- Covers the open upper end of a crane's pivot and catches the grease that is pushed out there.
- It turns with the shaft; everything around the shaft stands still.
- Datum: the boom's flat top, 120 mm wide. The boom may lie 2 from a wall, so nothing should stand out past its sides.
- A fixed neck, 90 across, rises to 6, with a weld bead of up to 5 round its foot.
- On the shaft sits a lock nut 58 across, its top at 16.3.
- The shaft ends at 19, with an M5 thread in its centre.
- Old grease is wiped away from under the rim once a year.
- Indoor dust and oil mist; 300 a year.

Since the cap turns above a fixed boom, it sits on the shaft's end and touches nothing else. Its rim stops 2 above the boom, which is also where old grease is wiped out.

The recess is 100 across, clearing the 90 neck and its 5 mm weld bead. A 5 mm rim brings the outside to 110, within the boom's 120. Inside, the recess ends at 19, on the shaft and clear of the lock nut. The top is 5 thick, enough for a countersunk M5 screw to lie flush with about 2 of plastic under the countersink.

Acetal resists grease and needs no paint. The shape is a plain open recess with one central hole, so it is turned from bar, and no mould has to be paid for by 300 pieces a year. The upper edge has a 1 mm chamfer.

CAD program (CadQuery, mm):

```python
"""Top cap."""

import cadquery as cq

EDGE = 1  # chamfer on machined edges
NECK_D = 90
SHAFT_TOP = 19
CAP_D, CAP_H = 110, 24
BEAD = 5  # room for the weld bead round the neck
CAP_GAP = 2  # the cap is screwed to the shaft's end and stands clear of the boom
CAP_HOLE = 5.5
CAP_SINK = 11.2

d = CAP_D
height = CAP_H
boss = NECK_D
seat = SHAFT_TOP

cap = (
    cq.Workplane("XY")
    .workplane(offset=CAP_GAP)
    .circle(d / 2)
    .extrude(height - CAP_GAP)
    .faces(">Z")
    .edges()
    .chamfer(EDGE)
    .cut(cq.Workplane("XY").circle(boss / 2 + BEAD).extrude(seat))
    .faces(">Z")
    .workplane(origin=(0, 0, height))
    .cskHole(CAP_HOLE, CAP_SINK, 90)
)

result = cap
```
